A patrol robot's battery slides in from the tail, between two swivelling casters. This part houses and guides it.

- Pack: 540 × 114 × 114 mm, 15 kg, with 1.2 mm felt strips on its four long sides. It should slide by hand without rattling.
- The pack's rear face ends flush with the mouth. At the front it presses on an 8 mm sponge pad, to be squeezed to 5.5 mm against a separate end plate.
- The casters sweep to within 66 mm of the centreline on both sides. There is 124 mm of height, between the belly pan and a frame cross member 313 to 343 mm forward of the mouth.
- Three aluminium sheets are welded on: a hanger round the mouth, a bulkhead 311 to 313 mm forward of it, and the end plate.
- Bumps treble the pack's weight.
- Casters throw water and grit at it.
- Quantity: 150 a year.

A closed section keeps caster spray off the pack without a long seam to seal, so I start from square aluminium tube and saw it to length. 6063 is a common extrusion alloy and welds to the three sheets.

The tube is 120 mm outside with 2 mm walls, which leaves 6 mm to each caster's sweep and 4 mm under the cross member. Inside it is 116 mm. The pack with its felt measures 116.4 mm, so each strip is squeezed by 0.2 mm: enough to stop rattle, little enough to slide. That holds only at nominal size. An extruded tube this wide can be 0.5 mm over or under, which gives anything from 0.1 mm of play to 0.45 mm of squeeze a strip, and the coating takes a little more room. So gauge the coated bore of each batch of tube, and choose felt as thick as half the difference between bore and pack, plus 0.2 mm.

Length follows from the pack and the squeezed pad: 540 + 5.5 = 545.5 mm.

Strength does not set the wall. Even with all 440 N at mid-length between end supports, the moment is 60 Nm. On a modulus of 36,500 mm³ that is under 2 MPa. There are no holes, so nothing leaks through its walls. It is powder coated after welding.

A plain sawn edge at the mouth would catch the front ends of the felt strips and peel them. The felt starts 20 mm behind the pack's front, so the bare nose rests on the tube's floor first and the felt's end hangs below that floor by its whole thickness: 1.2 mm, or 1.45 mm in the widest tube. So the mouth has a 1.5 mm chamfer all round its inside; one of 1 mm would still catch the last 0.2 to 0.45 mm of felt. It leaves 0.5 mm of the wall, an edge that would melt under the torch, so it is filed after welding and before coating.

The model, in build123d:

```python
"""Battery tunnel. The pack slides in from the tail, with the robot on its wheels.

x points forward from the robot's drive axle, so the mouth lies at x = -538; y and z start from the middle of the tube.
"""

from build123d import *

FAR = 1000
TUNNEL, TUNNEL_WALL, TUNNEL_R, TUNNEL_X = 120, 2, 0.5, (-538, 7.5)  # it passes between the circles that the casters sweep
MOUTH_CHAMFER = 1.5  # leads in the pack's felt, which hangs up to 1.45 below the tube's floor; filed after welding


def oblong(length, width, radius=0, spots=((0, 0),), plane=Plane.XY):
    """Rectangles at the spots, with round corners or fully round ends."""
    with BuildSketch(plane) as sketch:
        with Locations(*[tuple(s)[:2] for s in spots]):
            if 2 * radius >= min(length, width):
                SlotOverall(max(length, width), min(length, width), rotation=0 if length > width else 90)
            elif radius:
                RectangleRounded(length, width, radius)
            else:
                Rectangle(length, width)
    return sketch.sketch


def far_behind(sketch):
    return Pos(sketch.faces()[0].normal_at() * -FAR) * sketch


def cut(sketch, depth=None):
    """Takes the sketch out of the part being built, to a depth or right through."""
    extrude(sketch if depth else far_behind(sketch), depth or 2 * FAR, mode=Mode.SUBTRACT)


with BuildPart() as tunnel:
    extrude(oblong(TUNNEL, TUNNEL, TUNNEL_R, plane=Plane.YZ.offset(TUNNEL_X[0])), TUNNEL_X[1] - TUNNEL_X[0])
    cut(oblong(TUNNEL - 2 * TUNNEL_WALL, TUNNEL - 2 * TUNNEL_WALL, plane=Plane.YZ))
    # The chamfer's tool narrows at 45 degrees and ends inside the bore.
    mouth = [(TUNNEL - 2 * (TUNNEL_WALL - MOUTH_CHAMFER + depth), TUNNEL_X[0] + depth) for depth in (0, 2 * MOUTH_CHAMFER)]
    loft([oblong(size, size, plane=Plane.YZ.offset(x)) for size, x in mouth], mode=Mode.SUBTRACT)

result = tunnel.part
```
